- The upright hinge pin of a swivel in a camera support arm.
- It passes through a fork whose outer faces are 74 mm apart. Each lug holds a needle bearing for a 10 mm shaft, 10 mm wide and flush with the outer face; the needles run directly on this part.
- Between the lugs lies a link with a 10 mm bore, whose ends are 50 mm apart.
- A separate M6 cap closes the lower end and must not clamp the fork.
- Each bearing puts up to 2.1 kN across the pin; hardly any load acts along it.
- It turns slowly, by hand, all day.
- Mass at the end of an arm is felt.
- 2,400 a year.

Needles need a hard, smooth track, but the thread should stay tough. So the axle is turned from 16MnCr5, its shank case-hardened and ground to 9.99 mm, with the thread plugged meanwhile.

The bearing's centre stands 7 mm from the end of the link's bore, so 2.1 kN bends the axle with 15 N·m. A 6 mm bore down the middle takes out 36% of the section but only 13% of its stiffness, and the stress there is about 170 MPa.

The shank is 74.4 mm long, 0.4 more than the fork. The cap therefore seats on the axle's own end and leaves the fork free.

A 19 mm head, 2.5 mm thick, keeps the axle from dropping through and covers the bearing. It has a 6 mm hexagon socket, to hold the axle while the cap is tightened.

The part in CadQuery (millimetres):

```python
"""Axle."""

import math
import cadquery as cq

FORK_GAP = 27
AXLE = 10
SWIVEL_WIDTH = 10
AXLE_SEAT = FORK_GAP + SWIVEL_WIDTH
PITCH = 1  # metric thread, M6

AXLE_HALF, AXLE_GROUND = AXLE_SEAT + 0.2, AXLE - 0.01  # its screw seats on its end, and leaves the fork free


def make_axle():
    """Case-hardened and ground for the needles, and hollow."""
    end = 2 * AXLE_HALF
    profile = [
        (0, 2.5),
        (17 / 2, 2.5),
        (19 / 2, 1.5),
        (19 / 2, 0),
        (AXLE_GROUND / 2, 0),
        (AXLE_GROUND / 2, 0.6 - end),
        ((AXLE - 1.2) / 2, -end),
        (0, -end),
    ]
    axle = cq.Workplane("XZ").polyline(profile).close().revolve(360, (0, 0), (0, 1))

    # A blind thread, with the core hole running on under it for two pitches
    axle = axle.faces("<Z").workplane().cboreHole(6 - PITCH, 6, 11, depth=11 + 2 * PITCH)

    # The bore, and a broached hexagon socket at its mouth
    axle = axle.faces(">Z").workplane().hole(6, end - 14)
    return axle.faces(">Z").workplane().polygon(6, 2 * 6 / math.sqrt(3)).cutBlind(-4)


result = make_axle()
```
